Fit a pinion to a small servo motor, to drive an acetal wheel of 50 teeth, module 0.4, 20° pressure angle and −0.4 profile shift, with its axis 12.0 mm away. The motor's 2 mm shaft has a straight knurl, 2.04 mm over the crests, along its last 3 mm, and the wheel's 2 mm face lies from 0.6 to 2.6 mm behind the shaft's tip. The pinion turns in a plastic bore that narrows to 5.6 mm at the tip. It runs at up to 13,500 rpm and carries 13.8 mN·m at stall, in light grease. The yearly need is 20,000.

A 12.0 mm centre distance at module 0.4 leaves 10 teeth. Standard teeth that few would be undercut, so I shift the profile out by 0.4, matching the wheel's −0.4. The tips come to 5.12 mm, which clears the bore by about 0.2 mm all round.

The tooth load is 13.8 mN·m ÷ 2 mm = 6.9 N. Brass carries that easily against acetal, and it turns and hobs faster than steel. The blank is bar stock, hobbed straight through, with no shoulder in the cutter's way.

The width is 3 mm, the whole knurl, so the wheel's 2 mm face stays covered with 0.4 mm or more to spare at each end. The bore is reamed to 2.0 mm and presses over the knurl. Between bore and tooth root 0.66 mm of metal remains. Both mouths are broken by 0.2 mm to start the press.

The part in FreeCAD (millimetres):

```python
"""Motor pinion."""

import math
import FreeCAD as App
import Part
from FreeCAD import Vector

MESH_1 = (0.4, 10, 50, 0.08)
PRESSURE_ANGLE, SHIFT, PINION_BACKLASH = 20, 0.4, 0.01  # pinions are shifted out, wheels in; the wheel takes the rest of the backlash
MOTOR_SHAFT_D = 2
BREAK = 0.2
MOTOR_PINION_W = 3


def pinion_of(mesh):
    return mesh[0], mesh[1], SHIFT, PINION_BACKLASH


def tip_d(module, teeth, shift, backlash=0):
    return module * (teeth + 2 + 2 * shift)


def polar(radius, degrees):
    return Vector(radius * math.cos(math.radians(degrees)), radius * math.sin(math.radians(degrees)), 0)


def gear_outline(module, teeth, shift, backlash, angle=PRESSURE_ANGLE):
    """Involute teeth, 2.25 modules deep, with one tooth on +x."""
    alpha, pitch_r = math.radians(angle), module * teeth / 2
    base_r, tip_r = pitch_r * math.cos(alpha), tip_d(module, teeth, shift) / 2
    root_r = tip_r - 2.25 * module
    thickness = module * (math.pi / 2 + 2 * shift * math.tan(alpha)) - backlash

    def half_tooth(r):
        roll = math.acos(min(base_r / r, 1))
        return math.degrees(thickness / 2 / pitch_r + math.tan(alpha) - alpha - math.tan(roll) + roll)

    start_r = max(base_r, root_r)
    radii = [start_r + (tip_r - start_r) * share for share in (0, 0.15, 0.4, 0.7, 1)]
    edges = []
    for k in range(teeth):
        middle, following = k * 360 / teeth, (k + 1) * 360 / teeth
        for side in (-1, 1):
            flank = Part.BSplineCurve()
            flank.interpolate([polar(r, middle + side * half_tooth(r)) for r in radii])
            edges.append(flank.toShape())
            if root_r < base_r:
                edges.append(Part.LineSegment(polar(root_r, middle + side * half_tooth(root_r)), polar(base_r, middle + side * half_tooth(base_r))).toShape())
        edges.append(Part.Arc(*[polar(tip_r, middle + side * half_tooth(tip_r)) for side in (-1, 0, 1)]).toShape())
        edges.append(Part.Arc(*[polar(root_r, a) for a in (middle + half_tooth(root_r), (middle + following) / 2, following - half_tooth(root_r))]).toShape())
    return Part.Face(Part.Wire(Part.sortEdges(edges)[0]))


def bore_section(diameter, length):
    """Half the section of a bore with both mouths broken, for a revolve about z."""
    r = diameter / 2
    points = [(0, 0), (r + BREAK, 0), (r, BREAK), (r, length - BREAK), (r + BREAK, length), (0, length), (0, 0)]
    return Part.Face(Part.makePolygon([Vector(x, 0, z) for x, z in points]))


pinion = gear_outline(*pinion_of(MESH_1)).extrude(Vector(0, 0, MOTOR_PINION_W))
bore = bore_section(MOTOR_SHAFT_D, MOTOR_PINION_W).revolve(Vector(0, 0, 0), Vector(0, 0, 1), 360)

result = pinion.cut(bore)
Part.show(result)
```
